- Job: roof of a quadcopter frame. It ties four posts together, traps two camera plates and carries radio parts.
- Datum: midway between the four posts, x across, nose toward −y.
- Posts: 6 mm diameter at (±20.34, ±23.40), each with an M3 screw from above.
- Camera plates: tabs 4.4 mm long, 2 mm high and up to 1.7 mm thick, rising at (±12, −36.8).
- Camera: pivots at y = −37.8, 14 mm below the plate. Its 15 mm lens tilts up 80°, into the roof.
- Propellers: 127 mm discs centred at (±71.5, ±82.3), not to be touched.
- Antenna at the tail: 1/4-36 socket, or a flanged one with two screws 12.2 mm apart.
- Receiver and video transmitter are tied on.
- Load: 34 N downward at the centre, if a battery rides on top.
- Outdoor use; 1,000 a year.

I rout the roof from 2 mm laminate of T700 carbon and epoxy with a 0/45/90/−45 core, underside up, in one set-up. With a battery on top it works as a beam between posts 46.8 mm apart: 34 × 46.8 / 4 = about 400 N mm. The waist is 34.6 mm wide, less two 2 mm tie slots, so the stress is about 20 MPa.

Round ears of 4.1 mm radius cover the post ends. At the nose, a round-ended opening 17.4 mm wide takes the raised lens, and a horn on each side runs forward to guard it. The horns pass 3 mm from the propeller discs in plan, nearer than any other edge of the roof. The raised lens has less room: 1.2 mm at each side of the opening and, at full tilt, about 0.7 mm at its back.

The camera tabs enter 5.8 × 1.8 mm slots with a lead-in underneath, leaving about 2.2 mm of plate beside the opening.

The tail has a 6.5 mm antenna hole between two 3 mm flange holes, with four short tie slots around them. Six longer slots along the sides hold the radio parts. A chevron window fills the space behind the camera.

The part in CadQuery (millimetres):

```python
"""Top plate."""

import math
import cadquery as cq

ARM_ANGLE = 41  # between the fore-and-aft line and the line from the centre to a post
POST_ALONG = 31  # from the centre to a post
PLATE_T = 2
CAMERA_T = 1.5
M3_CLEAR = 3.2
LEAD_IN = 0.3  # chamfer where a camera tab enters its slot
EAR_R = 4.1
HORN_ARCS = [(0, -40.7, -8.7), (9.9, -49.7, 0.6), (10, -44.4, 5.7), (24.6, -35.8, -8)]  # camera opening, tip, shoulder, neck
SIDE_ARCS = [(26.3, -10.5, -9), (28.3, 8.3, -11)]
FIN_ARCS = [(15.3, 31.5, -4.9), (8.9, 34.2, 1), (4.2, 38.7, 0.3), (0, 36, -3.5)]  # neck, shoulder, tip, notch
CHEVRON_ARCS = [(0, -18.2, -0.6), (9.9, -25.9, 0.8), (9.9, -17.3, 0.8), (0, -7.7, 0.8)]
ANTENNA_D, ANTENNA_Y = 6.5, 26.5  # SMA bulkhead socket, 1/4-36
FLANGE_D, FLANGE_PITCH = 3, 12.2  # two-hole SMA flange
TIE_W = 2
ANTENNA_TIE_L, ANTENNA_TIE_PITCH = 3, 11.2
SIDE_TIE_L, SIDE_TIE_X, SIDE_TIE_Y, SIDE_TIE_PITCH = 5.2, 11, 3.5, 8.3
CAMERA_GAP = 22.5  # a 22 mm mini camera, or a 19 mm micro camera with shims
CAMERA_X = (CAMERA_GAP + CAMERA_T) / 2
SHEET_OVER = 0.2  # pressed sheet may run so much over its thickness
TAB_SLOT_W = CAMERA_T + SHEET_OVER + 0.1
TAB_SLOT_L = 5.8
TOP_TAB_Y = -36.8
SIN, COS = math.sin(math.radians(ARM_ANGLE)), math.cos(math.radians(ARM_ANGLE))


def on_frame(along, across, end=1):
    """x and y of a point along and across the line from the centre to the +x post at the tail (end = 1) or the nose (end = -1); across counts toward the centre line."""
    return along * SIN - across * COS, end * (along * COS + across * SIN)


POST_X, POST_Y = on_frame(POST_ALONG, 0)
QUARTERS = [(1, -1), (-1, -1), (-1, 1), (1, 1)]
POSTS = [(i * POST_X, j * POST_Y) for i, j in QUARTERS]
SIDES = (1, -1)
TOP_TAB_SLOTS = [(i * CAMERA_X, TOP_TAB_Y) for i in SIDES]
ANTENNA = (0, ANTENNA_Y)
FLANGE_HOLES = [(i * FLANGE_PITCH / 2, ANTENNA_Y) for i in SIDES]
ANTENNA_TIES = [(i * ANTENNA_TIE_PITCH / 2, ANTENNA_Y + j * ANTENNA_TIE_PITCH / 2) for i, j in QUARTERS]
SIDE_TIES = [(i * SIDE_TIE_X, SIDE_TIE_Y + i * k * SIDE_TIE_PITCH) for i in SIDES for k in (1, 0, -1)]


def outline(arcs):
    """A closed wire that runs anticlockwise along the arcs and the tangents between them."""
    tangents = []
    for (x0, y0, r0), (x1, y1, r1) in zip(arcs, arcs[1:] + arcs[:1]):
        heading = math.atan2(y1 - y0, x1 - x0) - math.asin((r1 - r0) / math.hypot(x1 - x0, y1 - y0))
        out_x, out_y = math.sin(heading), -math.cos(heading)
        tangents.append(((x0 + out_x * r0, y0 + out_y * r0), (x1 + out_x * r1, y1 + out_y * r1)))
    rim = cq.Workplane("XY").moveTo(*tangents[0][0])
    for (_, end), (following, _) in zip(tangents, tangents[1:] + tangents[:1]):
        rim = rim.lineTo(*end).tangentArcPoint(following, relative=False)
    return rim.close()


def both_sides(arcs):
    """The right half of a plate, nose to tail, and its mirror image back to the nose."""
    return arcs + [(-x, y, r) for x, y, r in reversed(arcs) if x]


def in_tab_slot(edge):
    """Whether the edge belongs to a camera tab slot."""
    centre = edge.Center()
    return abs(abs(centre.x) - CAMERA_X) < TAB_SLOT_W and abs(centre.y - TOP_TAB_Y) < TAB_SLOT_L / 2


plate = (
    outline(both_sides([*HORN_ARCS, (POST_X, -POST_Y, EAR_R), *SIDE_ARCS, (POST_X, POST_Y, EAR_R), *FIN_ARCS]))
    .pushPoints(TOP_TAB_SLOTS)
    .slot2D(TAB_SLOT_L, TAB_SLOT_W, 90)
    .pushPoints(SIDE_TIES)
    .slot2D(SIDE_TIE_L, TIE_W, 90)
    .pushPoints(ANTENNA_TIES)
    .slot2D(ANTENNA_TIE_L, TIE_W, 90)
    .pushPoints(POSTS)
    .circle(M3_CLEAR / 2)
    .pushPoints([ANTENNA])
    .circle(ANTENNA_D / 2)
    .pushPoints(FLANGE_HOLES)
    .circle(FLANGE_D / 2)
    .extrude(PLATE_T)
    .cut(outline(both_sides(CHEVRON_ARCS)).extrude(PLATE_T))
)
plate = plate.faces("<Z").edges().filter(in_tab_slot).chamfer(LEAD_IN)

result = plate
```
